Where two links of a robot arm turn against each other, a rubber band on one link covers the seam, and this ring gives the band something to run on that doesn't drag; 1000 are needed a year. The other link's painted aluminium housing is Ø180 and steps down to a nose of Ø174, 3 mm long. The band, on its own link, is Ø176 inside and Ø180 outside. Measured from that step, the rubber's edge would come to 3.3 mm if nothing stopped it, and the first link's metal face lies at 4 mm. The links turn at up to 120° a second, about 0.19 m/s at the seam, dry, with some dust and splash.

Rubber on painted metal would squeal and wear through the paint. PTFE runs dry against silicone or metal, and at 0.19 m/s it hardly warms. The ring is simply turned; a mould would save little on so plain a shape.

It is 3.5 mm long. The rubber, which wants to reach 3.3 mm, is therefore pressed back by 0.2 mm and stays in light contact, while 0.5 mm remains to the metal face. The bore of Ø174.4 leaves the ring loose on the nose by 0.4 mm, so it can settle and turn with whichever side grips it more. Outside it is Ø179.6, just under the housing, where it can't catch a sleeve or a finger. A 0.5 mm chamfer in the bore clears the corner of the step.

The model, in build123d:

```python
"""Large slide ring. The housing's step lies at z = -93, and the distances from it to the rubber and the first link run toward -z."""

import math
from collections import namedtuple
from types import SimpleNamespace as Sizes
from build123d import *

GAP = 1  # between two links
LEAD_IN = 0.5
PILOT = 3  # length of a centring recess
NOSE, RING_PLAY, RING_FLOAT = 3, 0.5, 0.4  # seat of the slide ring, its play to the next link, and on the diameter
PORT_STEP = 0.2  # a port's radius under its barrel's
BOARD_POST = 15
CAP_POST = 6
PLATE_T, BOARD_T = 3, 1.6
CARRIER_WALL, HUB_WEB, WINDING_GAP = 11, 10, 1
READER = (14, 26, 5)
READ_GAP = 0.5
CODE_T = 2
CODE_HUB = 5
Coupling = namedtuple("Coupling", "name r length band spigot screw count")
LARGE_PORT = Coupling("Large", 90, 20, 2, 82, (6, 16), 16)
Plug = namedtuple("Plug", "name bought w h socket grip poles pitch hole pad rows legs", defaults=(1, None))
POWER = Plug("Large power", "8 pitch, 2 poles, 50 A, 100 A peak, latching", 17, 9, 16, 8, 2, 8, 3.6, 6)
PHASES = Plug("Large motor", "7 pitch, 3 poles, 50 A, 100 A peak, blind-mating", 22, 8, 13, 9, 3, 7, 4, 6)


def joint_sizes(**given):
    """A joint's frame has z along its axis toward the cap, and x along its side port. This adds the stations of the stack."""
    j = Sizes(**given)
    j.r = j.port.r
    j.reach = j.port_seat + j.port.length + GAP  # to the nose of the next joint
    j.z_flange = -j.front - GAP - j.port.length
    j.z_output = -j.front - GAP - PILOT
    j.z_gear = j.z_output + j.gear.output_z
    j.z_seat = j.z_gear + j.carrier_flange
    j.z_stack = j.z_gear + j.gear.depth + 2 + j.motor.winding
    j.z_rotor_end = j.z_stack + j.motor.stack + 2
    j.z_input = j.z_rotor_end - HUB_WEB
    j.z_bearing = j.z_stack + j.motor.stack + j.motor.winding + WINDING_GAP
    j.z_brake = j.z_bearing + CARRIER_WALL
    j.z_plate = j.z_brake + j.pillar_h
    j.z_motor_code = j.z_plate - READER[2] - READ_GAP
    j.z_output_code = j.z_plate + PLATE_T + READER[2] + READ_GAP
    j.z_shaft_end = j.z_output_code + CODE_T + CODE_HUB
    j.z_board = j.z_plate + PLATE_T + BOARD_POST
    j.z_boss = j.z_board + BOARD_T + CAP_POST
    j.mouth = j.gear.od / 2 + 0.2
    j.code_r = j.rotor_bearing[0] / 2 + 10
    j.plate_r = j.carrier_d / 2 - 0.5
    j.board_r = j.column_r + 6
    j.lead_rim = max(j.board_r, j.carrier_d / 2) + 4  # where the thin leads rise past plate and board
    j.motor.emf = round(j.motor.rated / j.motor.amps * j.motor.rpm * math.pi / 30 * math.sqrt(2 / 3))  # peak volts between two leads at full speed
    j.rated = min(j.gear.average, int(j.motor.rated * j.gear.ratio * j.gear.efficiency))
    j.peak = min(j.gear.peak, int(j.motor.peak * j.gear.ratio * j.gear.efficiency))
    return j


LARGE = joint_sizes(
    name="Large", port=LARGE_PORT, front=96, port_seat=101, nose_r=87, wall=6, seam=63.5, blend=8, marks=((1,), (-1,)),
    cap=((-89.7, 34, 89.7, 99.3), (-88.4, 55, 88.6, 101.6), (-85.5, 72, 87, 103.6), (-79, 83, 85, 105.6), (-68, 93, 82, 108), (-54, 102, 75, 116)), crown=(5.5, 98, 6, 380, 8.5),
    gear=Sizes(size=40, ratio=120, nominal=382, average=586, peak=802, efficiency=0.65, od=168, flange=14, pcd=156, body=132, depth=40, output_z=31, output_d=112,
               output_pcd=100, output_count=16, m=6, screw=30, output_screw=20, shaft=52, bore=40, input_d=64, input_pcd=54, input_m=4, grams=(3450, 1250, 1640, 120, 90)),
    motor=Sizes(od=130, stack=33, winding=6.5, gap_d=98, bore=84, slots=24, poles=28, rated=7.8, peak=11, amps=42, milliohms=20, rpm=2420, lead=8, lead_r=57, plug=PHASES, grams=(945, 555, 535)),
    brake=Sizes(torque=10, od=102, length=20, pcd=90, screw=(4, 25), watts=20, grams=(820, 110)),
    rotor_bearing=(40, 52, 7), shaft_bearing=(30, 42, 7), shaft_bore=24, carrier_d=140, carrier_flange=6, gear_ring=14, flange_web=10,
    preload=45, pillars=(43, 22), pillar_h=33, code_bores=(38, 28), seal=(160, 170), column_r=62, power=POWER, cable_x=79.5, bridge_x=-38, heat_bar=Sizes(name="Heat bar", length=92))
Bow = namedtuple("Bow", "r z radius")  # a profile's point that is reached by an arc


def corners(profile):
    """A profile's points (r, z), with a third number turned into a chamfer of that size."""
    points = []
    for k, p in enumerate(profile):
        if isinstance(p, Bow) or len(p) == 2:
            points.append(p)
            continue
        for other in (profile[k - 1], profile[(k + 1) % len(profile)]):
            share = p[2] / math.dist(p[:2], other[:2])
            points.append((p[0] + (other[0] - p[0]) * share, p[1] + (other[1] - p[1]) * share))
    return points


def section(profile):
    """The half section of a round piece, to be revolved about z."""
    points = corners(profile)
    with BuildSketch(Plane.XZ) as sketch:
        with BuildLine():
            for a, b in zip(points, points[1:] + points[:1]):
                if isinstance(b, Bow):
                    RadiusArc(a[:2], b[:2], b.radius)
                else:
                    Line(a[:2], b[:2])
        make_face()
    return sketch.sketch


def slide_ring_profile(j):
    inner, outer, z0, z1 = j.nose_r + RING_FLOAT / 2, j.r - PORT_STEP, -j.front - GAP + RING_PLAY, -j.front + NOSE
    return [(inner, z0), (outer, z0), (outer, z1, 0.3), (inner, z1, LEAD_IN)]


j = LARGE

with BuildPart() as ring:
    revolve(section(slide_ring_profile(j)), Axis.Z)

result = ring.part
```
